An underwater vehicle hangs from one crane hook. This part carries the pull from the lifting eye down to the deck, through the foam between them.
- Foot: deck top, with four M6 screws from below on a 21 mm square.
- Head: 172 mm above the deck, where the eye's 30 mm square plate is held by four M4 screws on a 21 mm square.
- Way through the foam: square, 38 mm at its narrowest.
- Load: 2,100 N up to 30 degrees off plumb in any direction, acting 61 mm above the head.
- Sea water. The vehicle is overweight, so save what you can.
- 60 a year.

The sideways share of the pull is 1,050 N, and it acts 233 above the deck, so the post is a bending part. A 35 mm square bar of 6061-T6 leaves 1.5 a side in the foam. It is sawn to 172, drilled and tapped at both ends, and hard anodised.

Solid, it would weigh 569 g. Four cross bores of 20 take out about 119 g. The lowest bore, 46 above the deck, is the weakest place: 1,050 N x 187 mm on the remaining section gives about 64 MPa if the pull leans along the bores, and 34 if it leans across them. The worst pull leans 28 degrees off the bores' line: there the two add at a corner to 72, and with the direct pull to 76. The alloy yields above 240. The bores stop well short of both ends, so the threads sit in full metal. They are 15 deep, which is more than twice the diameter even for the M6.

CAD program (build123d, mm):

```python
"""Lifting post. z is up, and the origin is the middle of the post, 86 above the deck."""

import math
from build123d import *

STARBOARD = (0, -1, 0)
BOTH = (1, -1)
PITCH = {3: 0.5, 4: 0.7, 5: 0.8, 6: 1, 8: 1.25}  # ISO 261 coarse
POST_W, POST_L, POST_SCREW = 35, 172, 10.5
POST_BORE, POST_BORES = 20, (-40, -10, 20, 50)  # for lightness


def tan(degrees):
    return math.tan(math.radians(degrees))


def hole(at, along, d, depth, **more):
    """A drilled hole; depth is that of its full diameter."""
    return {"at": Vector(at), "along": Vector(along), "d": d, "depth": depth, **more}


def tapped(at, along, m, depth, pitch=None):
    pitch = pitch or PITCH[m]
    return hole(at, along, round(m - pitch + 0.01, 1), depth + 2 * pitch, tap=m, tap_depth=depth, pitch=pitch)


def drill(holes):
    """Takes the holes out of the part that is being built."""
    tools = []
    for h in holes:
        r, mouth = h["d"] / 2, h.get("tap", h.get("ream", h["d"])) / 2
        sink = h.get("countersink", 0) / 2
        side = [(sink, 0), (mouth, sink - mouth)] if sink else [(mouth, 0)]
        side += [(mouth, h["tap_depth"]), (r, h["tap_depth"]), (r, h["depth"])] if "tap" in h else [(mouth, h["depth"])]
        point = 0 if h.get("angle") == 180 else r / tan(59)
        section = Face(Wire.make_polygon([(x, 0, z) for x, z in [(0, 0), *side, (0, h["depth"] + point)]]))
        tools.append(Plane(h["at"], z_dir=h["along"]) * Solid.revolve(section, 360, Axis.Z))
    add(tools, mode=Mode.SUBTRACT)


POST_HOLES = [tapped((a * POST_SCREW, b * POST_SCREW, s * POST_L / 2), (0, 0, -s), m, 15) for a in BOTH for b in BOTH for s, m in ((1, 4), (-1, 6))]
POST_HOLES += [hole((0, POST_W / 2, z), STARBOARD, POST_BORE, POST_W + 1) for z in POST_BORES]
size = (POST_W, POST_W, POST_L)
holes = POST_HOLES

with BuildPart() as part:
    Box(*size)
    drill(holes)

result = part.part
```
